- Fixed centre of a flat-faced coolant valve. A sleeve slides round its head to open and shut the flow, and the head pushes the mating plug's valve open.
- Datum: the closed face, flush with the sleeve's.
- Sleeve: 9.5 mm bore from 1.24 to 6.4 when shut; it slides back 13.2 mm. The seal between them, a 6.5 x 1.5 O-ring carried here, must hold until the sleeve has moved 4 mm.
- Support: hub from 32.7 to 36.5 with a 3 mm hole. The stem enters from the face side; its far end can be reached only through a 9.5 mm bore.
- Once open, at least 50 mm² must stay free between the stem and the 9.5 mm bore.
- Loads: 25 N from the plug toward the hub; 213 N away from it at 30 bar, valve shut.
- It stands in water-glycol, up to 65 °C. We need 50,000 a year.

The far end is hard to reach, so the stem is riveted: its tail has a hollow end, which is rolled over behind the hub, with the face held on an anvil. That needs no nut and leaves only a 4.2 mm bead, 0.5 mm high, in the flow.

The tail is 2.95 mm with a 2 mm hole in its end. Its 3.7 mm² carry 213 N at 58 MPa. A shoulder at 32.7 takes the push toward the hub and sets the face flush.

The head is 9.45 mm. Its O-ring groove is centred 5.3 mm behind the face, so the sleeve's bore leaves the ring after 4.1 mm. The groove's 6.95 mm floor stretches the ring 7%, which keeps it down when coolant rushes past.

Behind the head a 4 mm shank leaves 58 mm² free, and a 3 mm radius eases the flow into it.

Stainless 316 bar, turned from the tail toward the head in short lengths, so that full bar backs each cut on the slim shank.

The part in CadQuery (millimetres):

```python
"""Valve stem."""

import cadquery as cq

CHAMFER = 0.3
ROUND = 0.4
PLAY = 0.1  # half of it comes off the diameters of the head and the tail
STROKE = 13.2
ENTRY, FLOW_D = 30.7, 9.5
FACE_Z = ENTRY - STROKE
STEM_GROOVE_D = 6.95
STEM_GROOVE_W = 1.8
BREAK = 0.1
KEEPER_L = 8.1
KEEPER_Z = 4.5
KEEPER_STROKE = 5.8
GUIDE_L = 4.1
BODY_Z = KEEPER_Z + KEEPER_L + KEEPER_STROKE - GUIDE_L
BODY_L = 36.7
SUPPORT_T = 3.8
SPIGOT_L = 0.8
HUB_BORE_D = 3
SUPPORT_Z = BODY_Z + BODY_L - SPIGOT_L
HEAD_D, HEAD_L, HEAD_CONE, STEM_GROOVE, SHANK_D, NECK_R = FLOW_D - PLAY / 2, 7, 1.6, 4.4, 4, 3
RIVET_D, RIVET_BORE_D, RIVET_DEPTH = HUB_BORE_D - PLAY / 2, 2, 1  # the stem's hollow end
CLINCH_D, CLINCH_L = 4.2, 0.5  # that end as rolled over behind the support
SHANK_END = SUPPORT_Z - FACE_Z
STEM_L = SHANK_END + SUPPORT_T


def revolved(points):
    """Revolves (radius, z) corners about the axis."""
    return cq.Workplane("XZ").polyline(points).close().revolve(360, (0, 0, 0), (0, 1, 0))


def groove(floor_d, mouth_d, start, width, edge):
    floor, mouth, end = floor_d / 2, mouth_d / 2, start + width
    below = mouth - edge
    return revolved([(floor, start), (below, start), (mouth, start - edge),
                     (mouth, end + edge), (below, end), (floor, end)])


RIVET_FLOOR = STEM_L - RIVET_DEPTH
REAR = STEM_L + CLINCH_L

stem = revolved([
    (0, 0),
    (HEAD_D / 2 - CHAMFER, 0),
    (HEAD_D / 2, CHAMFER),
    (HEAD_D / 2, HEAD_L),
    (SHANK_D / 2, HEAD_L + HEAD_CONE),
    (SHANK_D / 2, SHANK_END),
    (RIVET_D / 2, SHANK_END),
    (RIVET_D / 2, STEM_L),
    (CLINCH_D / 2, STEM_L),
    (CLINCH_D / 2, REAR),
    (0, REAR),
])
stem = stem.edges(cq.selectors.NearestToPointSelector((0, 0, HEAD_L))).fillet(ROUND)
stem = stem.edges(cq.selectors.NearestToPointSelector((0, 0, HEAD_L + HEAD_CONE))).fillet(NECK_R)

hollow = revolved([
    (0, RIVET_FLOOR),
    (RIVET_BORE_D / 2, RIVET_FLOOR),
    (RIVET_BORE_D / 2, REAR - CHAMFER),
    (RIVET_BORE_D / 2 + CHAMFER, REAR),
    (0, REAR),
])
stem = stem.cut(hollow).cut(groove(STEM_GROOVE_D, HEAD_D, STEM_GROOVE, STEM_GROOVE_W, BREAK))

result = stem
```
